Up to 900 l/min of oily exhaust leaves a small air motor through a ring-shaped bed in its rear cap. Fill that bed with something that quietens it; the whole tool should stay below 85 dB(A) at 1 m.

Measured from the bed's floor: the bed is 6.5 mm deep, 22 mm in diameter at its inner wall and 34 mm at its outer wall. Twelve 5.5 mm outlet holes open in the floor, on a 14 mm radius. The air arrives from the open side, where a 24 mm neck of the next part ends 7 mm above the floor. Nothing else holds the piece, so it must stay in place by itself while the cap is handled and screwed on, and come out by hand when the cap is off. It is renewed at each overhaul, after about 800 hours. Plan for 1,000 a year in new tools, and spares on top. It should cost next to nothing.

Felt breaks up the pulses of the exhaust, stands oil and is cheap enough to throw away. A plain flat ring can be cut from sheet on a steel-rule die, with no other tooling.

The ring is 35 mm outside and 21 mm in the bore, so the bed squeezes it by 0.5 mm at each edge. That holds it without glue or a clip, closes the way round its edges, and still lets it be pulled out by hand.

It is 5 mm thick and lies on the floor over all twelve holes. Its open side stays 1.5 mm below the rim and 2 mm from the neck, so air can spread over the whole ring before it enters. The bed's area is 528 mm², which gives 28 m/s at 900 l/min where the air enters the felt. It can leave only over the twelve holes, which are 285 mm² together, so there it reaches 53 m/s. Noise and back pressure are to be tested, also with felt that is soaked in oil.

CAD program (FreeCAD, mm):

```python
"""Muffler."""

import FreeCAD as App
import Part
from FreeCAD import Vector

MUFFLER_D = 35
MUFFLER_BORE = 21
MUFFLER_T = 5

tube = Part.makeCylinder(MUFFLER_D / 2, MUFFLER_T)
bore = Part.makeCylinder(MUFFLER_BORE / 2, MUFFLER_T)

result = tube.cut(bore)
Part.show(result)
```
